This is the core of a folding grapnel's head; 20,000 are needed a year. Heights run down from the clamping face of the cap above it, in the locked position. Three brackets of 3 mm sheet, 120 degrees apart, stand from 3 to 26 mm down. Each has a saddle of 9 mm inside radius over 28 degrees, then 3 mm flats and bends of 6 mm outside radius, and is lifted with up to 6.9 kN. Between them, three 5 mm thick claw heels press down with 6.6 kN each at 13 mm, from 6.4 mm off the axis outward, and leave room out to 12 mm. An M10 × 1.5 shank must rise 7.5 mm and stop. Locked, its 11.9 mm journal spans 39.5 to 49.6 mm down, and the cone above is 10.5 mm wide at 38 mm. The shank's thread runs out between 33.5 and 38 mm down. The shank brings 79 N m of bending. Mud and salt water get in.

I turn the hub from bright-drawn 304 bar, which can be welded to the brackets and yields at 400 MPa. Salt water left in the thread and under the brackets would pit it, so the hook must be rinsed in fresh water, dried and greased after use. A 22 mm crown has a milled flute for each saddle. The 2.5 mm lip left above each flute takes the lift together with the welds.

The top lies 0.5 mm below the cap's face, so the cap reaches the heels first. Slots 5.4 mm wide and 12.5 mm deep take the heels; 6.6 kN on about 23 mm² of floor is 290 MPa.

The thread is 11 mm long and starts 2 mm under the slots, so a dented floor can't pinch it. Below it, a 12 mm reamed bore guides the journal. The bore's floor, 30.5 mm down, meets the shank's cone after 7.5 mm of travel. The sleeve round this bore is 18 mm across: 79 N m gives 172 MPa, under the 205 of metal softened by welding. Reaming and tapping come after welding, which would distort them.

The part in CadQuery (millimetres):

```python
"""Hub. The top face is at z = 0, and one slot faces +x."""

from math import cos, radians, sin
import cadquery as cq

LENGTH = 191
CLAWS = 3
BREAK = 0.4  # chamfer on turned edges
SHANK_D = 10
RUN_OUT = 4.5
CAP_H = 7
CAP_GAP = 3  # above the brackets
HUB_D, HUB_BORE, SLEEVE_L = 18, 12, 26
CROWN_D, LIP_H = 22, 2.5  # a lip over each flute takes the bracket's lift
HUB_THREAD_L, THREAD_ROOM = 11, 10.5  # the thread, and the plain bore at both its ends
THREAD_SINK = 2  # under the slots, so that a heel's dent cannot pinch it
SHEET, BEND_R, EAR_ANGLE = 3, 3, 44
BRACKET_H = 23
PIVOT_DROP = 8
SIDE_PLAY = 0.4  # of a claw in its fork and slot
CLAW_T = 5
HEEL_DROP = 2
SPACING = 360 / CLAWS
CAP_Z = LENGTH - CAP_H
HEEL_RISE = PIVOT_DROP + CAP_GAP
PIVOT_Z = CAP_Z - HEEL_RISE
SEAT_Z = PIVOT_Z - HEEL_DROP
HUB_Z = CAP_Z - CAP_GAP + LIP_H
CROWN_H = LIP_H + BRACKET_H
HUB_L = CROWN_H + SLEEVE_L
SLOT_DEPTH = HUB_Z - SEAT_Z
THREAD_DEPTH = SLOT_DEPTH + THREAD_SINK
BORE_L = HUB_L - THREAD_DEPTH - HUB_THREAD_L - RUN_OUT
FORK = CLAW_T + SIDE_PLAY
EAR_FACE = FORK / 2 + SHEET
SADDLE_ANGLE = 2 * EAR_ANGLE + SPACING - 180
FLUTE_R = BEND_R + SHEET
BEND_OUT = HUB_D / 2 + FLUTE_R
LAND = (BEND_OUT * cos(radians(EAR_ANGLE)) - EAR_FACE - BEND_R) / sin(radians(EAR_ANGLE))


def flute_point(radius, along, side):
    """A point off one end of the saddle: out by radius, then along the tangent."""
    a = radians(SADDLE_ANGLE / 2)
    return (radius * cos(a) - along * sin(a), side * (radius * sin(a) + along * cos(a)))


flute = (
    cq.Workplane("XY")
    .moveTo(*flute_point(HUB_D / 2, 0, -1))
    .threePointArc((HUB_D / 2, 0), flute_point(HUB_D / 2, 0, 1))
    .lineTo(*flute_point(HUB_D / 2, LAND, 1))
    .threePointArc(
        flute_point(BEND_OUT, LAND + FLUTE_R, 1), flute_point(BEND_OUT + FLUTE_R, LAND, 1)
    )
    .lineTo(*flute_point(BEND_OUT + FLUTE_R, LAND, -1))
    .threePointArc(
        flute_point(BEND_OUT, LAND + FLUTE_R, -1), flute_point(HUB_D / 2, LAND, -1)
    )
    .close()
    .extrude(-CROWN_H)
)
slot = cq.Workplane("XY").center(HUB_D / 2, 0).rect(HUB_D, FORK).extrude(-SLOT_DEPTH)

hub = cq.Workplane("XY").circle(CROWN_D / 2).extrude(-CROWN_H)
for i in range(CLAWS):
    hub = hub.cut(flute.rotate((0, 0, 0), (0, 0, 1), (i + 0.5) * SPACING))
for d, h in ((CROWN_D, LIP_H), (HUB_D, HUB_L)):
    hub = hub.union(cq.Workplane("XY").circle(d / 2).extrude(-h))
hub = (
    hub.faces(">Z")
    .workplane()
    .cboreHole(SHANK_D, THREAD_ROOM, THREAD_DEPTH)
    .faces("<Z")
    .workplane()
    .cboreHole(THREAD_ROOM, HUB_BORE, BORE_L, BORE_L + RUN_OUT)
    .faces("<Z")
    .edges()
    .chamfer(BREAK)
)
for i in range(CLAWS):
    hub = hub.cut(slot.rotate((0, 0, 0), (0, 0, 1), i * SPACING))

result = hub
```
